Two lamps, 50 W together, burn at the rear of a spectrophotometer. This part walls them in at the front, left and back; a lift-off liner adds roof and right wall. In mm: x from the middle, y from the front, z from the bench.
- Floor: z 86, right edge at x 197, M3 threads at (100, 329), (175, 329), (140, 467).
- Inside: lamps and drives fill x 81 to 190, y 349 to 456, up to z 168. Lamp glass, from y 353, lifts straight out and reaches 300 °C.
- Liner: roof underside at z 181, right wall's inner face at x 198.5, its lower edge at z 83.
- Beam: leaves forward at x 153.4, z 130, from a mirror 28 square at y 420 that focuses 240 away. No other light may escape.
- Carried outside the back, on M3 screws: interlock at x 164 and 184, z 168; cut-out at x 95, z 113 and 137; thermistor at x 95, z 154.
- 3,000 a year.

Lamp glass at 300 °C rules out plastic this close. The shield is 1 mm DC01 steel, cut by laser, bent and painted black. Its three walls are one sheet, so the two upright corners are bends and let no light through from z 88.5 to 177.5.

The liner must lift off, so it cannot touch the shield all round. Lips 10 mm wide turn in along the top and at the open right side. They leave 1 mm under the liner's roof and 1.5 mm beside its wall, and where they run, light has to cross 10 mm of black surface to get out. The front lip ends at y 348, 5 mm short of the lamp glass, so the lamps still lift straight out.

The only large opening is a hole 20 mm square for the beam, which is 28 x (240 - 82) / 240 = 18 mm wide there. The beam is as square as its mirror and measures 26 mm across its corners, which a round 20 mm hole would cut off. The square hole clears the beam by 0.8 mm on each side, while a round hole wide enough for the corners would let other light out beside it.

The feet turn outward, so their screws can be reached with the lamps in place. Five holes in the back take pressed-in nuts for the interlock, cut-out and thermistor.

The bent sheet alone would leak light. The left wall stops 0.5 mm above the floor, and all four corners stop 2.5 mm above the floor and 3.5 mm below the liner's roof. Black aluminium tape closes these gaps once the shield is screwed down: a strip 20 mm wide along the foot of the left wall, and a patch 30 mm square over each corner, top and bottom. The top patches fold in over the lips and, like them, stay 1 mm under the roof. The one at the back right is trimmed to reach only 8 mm along the back, or it would cover the interlock's hole at x 184.

One leak is left, and its cure lies in the liner. At the open right side the liner's wall reaches only 3 mm below the floor's top, so light can drop past the floor's edge. The liner's designer is asked to take the wall down to z 76, to overlap by 10 mm.

The model, in build123d:

```python
"""Heat shield. Three walls of the lamp house, with holes for the beam, five nuts and three screws. Their lips make a light trap with the cover's liner. Black tape closes the corners and the left wall's foot."""

import math
from build123d import *

DECK = 37
CLINCH = {3: (4.2, 6.3, 1.5), 4: (5.4, 7.9, 2)}  # hole, body and height of the self-clinching nuts
SPACER, BASE_T = 45, 4
BASE_Z = DECK + SPACER
FLOOR = BASE_Z + BASE_T
BEAM = 130
BEAM_HOLE = 20  # square, like the beam
PARTITION_X = 53
AXIS_Y = 145
FOCAL = 130
OFF_AXIS = 15


def polar(at, r, angle):
    return at[0] + r * math.cos(math.radians(angle)), at[1] + r * math.sin(math.radians(angle))


def pair(at, reach, angle):
    return [polar(at, reach, angle), polar(at, -reach, angle)]


def tan(angle):
    return math.tan(math.radians(angle))


CAMERA = (PARTITION_X + 2 + FOCAL, AXIS_Y)
GRATING = polar(CAMERA, 100, 180 - 2 * OFF_AXIS)
COLLIMATOR = polar(GRATING, 110, 270 + 2 * OFF_AXIS)
SLIT_X = COLLIMATOR[0]
SHIELD_X, SHIELD_Y, SHIELD_TOP, SHIELD_T, SHIELD_LIP, SHIELD_SCREWS = (74, 196.5), (338, 458), 180, 1, 10, [(100, 329), (175, 329), (140, 467)]
INTERLOCK_AT = (174, 168)
INTERLOCK_EARS = 10
CUTOUT_AT, CUTOUT_EARS, PROBE_AT = (95, 125), 12, (95, 154)
X, Y, Z = Vector(1, 0, 0), Vector(0, 1, 0), Vector(0, 0, 1)


def peg(at, way, d, length, draft=0):
    """A round boss or hole that narrows along its way by the draft."""
    plane = Plane(at, z_dir=way)
    return Solid.make_cone(d / 2, d / 2 - length * tan(draft), length, plane) if draft else Solid.make_cylinder(d / 2, length, plane)


def outline(corners, plane=Plane.XY, inset=0):
    """A face through corners (u, v, radius) that run counter-clockwise."""
    points, runs = [Vector(*c[:2]) for c in corners], []
    for k, p in enumerate(points):
        a, b = (points[k - 1] - p).normalized(), (points[(k + 1) % len(points)] - p).normalized()
        half, middle, convex = math.radians(a.get_angle(b)) / 2, (a + b).normalized(), math.copysign(1, b.cross(a).Z)
        p, r = p + middle * (convex * inset / math.sin(half)), corners[k][2] - convex * inset if len(corners[k]) > 2 else 0
        runs.append([p + a * (r / math.tan(half)), p + middle * (r / math.sin(half) - r), p + b * (r / math.tan(half))] if r > 0 else [p])
    edges = []
    for k, run in enumerate(runs):
        edges += [Edge.make_line(runs[k - 1][-1], run[0])] + ([Edge.make_three_point_arc(*run)] if run[1:] else [])
    return Face(Wire(edges)).moved(plane.location)


def blend(*faces):
    return Solid.make_loft([f.outer_wire() for f in faces], ruled=True)


def prism(corners, plane, length, draft=0, inset=0):
    """An extrusion from the plane that narrows by the draft."""
    face = outline(corners, plane, inset)
    return blend(face, outline(corners, plane.offset(length), inset + abs(length) * tan(draft))) if draft else Solid.extrude(face, plane.z_dir * length)


def level(z, at=(0, 0)):
    return Plane((*at, z))


def cut(*tools):
    add(list(tools), mode=Mode.SUBTRACT)


def strip(path, t, r, plane, width):
    """Sheet of thickness t bent along a middle line, with inner radius r."""
    points, sides = [Vector(*p) for p in path], {-1: [], 1: []}
    ways = [(b - a).normalized() for a, b in zip(points, points[1:])]
    for p, a, b in zip(points, ways[:1] + ways, ways + ways[-1:]):
        for s, side in sides.items():
            corner, turn = p + Z.cross(a + b) * (s * t / 2 / (1 + a.dot(b))), round(a.cross(b).Z, 6)
            side.append((corner.X, corner.Y, r + t * (turn * s < 0) if turn else 0))
    return prism(sides[-1] + sides[1][::-1], plane.offset(-width / 2), width)


SHIELD_BACK = Plane((0, SHIELD_Y[1] + SHIELD_T / 2, 0), -X, Y)
GUARD_SCREWS = [(-x, z) for x, z in pair(INTERLOCK_AT, INTERLOCK_EARS, 0) + pair(CUTOUT_AT, CUTOUT_EARS, 90) + [PROBE_AT]]


def rod(d, z0, z1, at=(0, 0)):
    return peg((*at, z0), Z, d, z1 - z0)


(x0, x1), (y0, y1), t, lip = SHIELD_X, SHIELD_Y, SHIELD_T, SHIELD_LIP
top, low, middle = SHIELD_TOP - t / 2, FLOOR + t / 2, Plane.YZ.offset((x0 + x1) / 2)
with BuildPart() as p:
    add(strip([(x1, y0 + lip), (x1, y0), (x0, y0), (x0, y1), (x1, y1), (x1, y1 - lip)], t, t, level((top + low) / 2), top - low - 4 * t))
    add([strip([(y - s * 15, low), (y, low), (y, top), (y + s * lip, top)], t, t, middle, x1 - x0 - 4 * t) for y, s in ((y0, 1), (y1, -1))])
    add(strip([(x0, low), (x0, top), (x0 + lip, top)], t, t, Plane.XZ.offset(-(y0 + y1) / 2), y1 - y0 - 2 * lip - 2))
    cut(Solid.make_box(BEAM_HOLE, 2 * t, BEAM_HOLE, Plane((SLIT_X - BEAM_HOLE / 2, y0 - t, BEAM - BEAM_HOLE / 2))), *[peg((*at, FLOOR), Z, 3.8, t) for at in SHIELD_SCREWS])
    cut(*[SHIELD_BACK.location * rod(CLINCH[3][0], -t, 0, at) for at in GUARD_SCREWS])

result = p.part
```
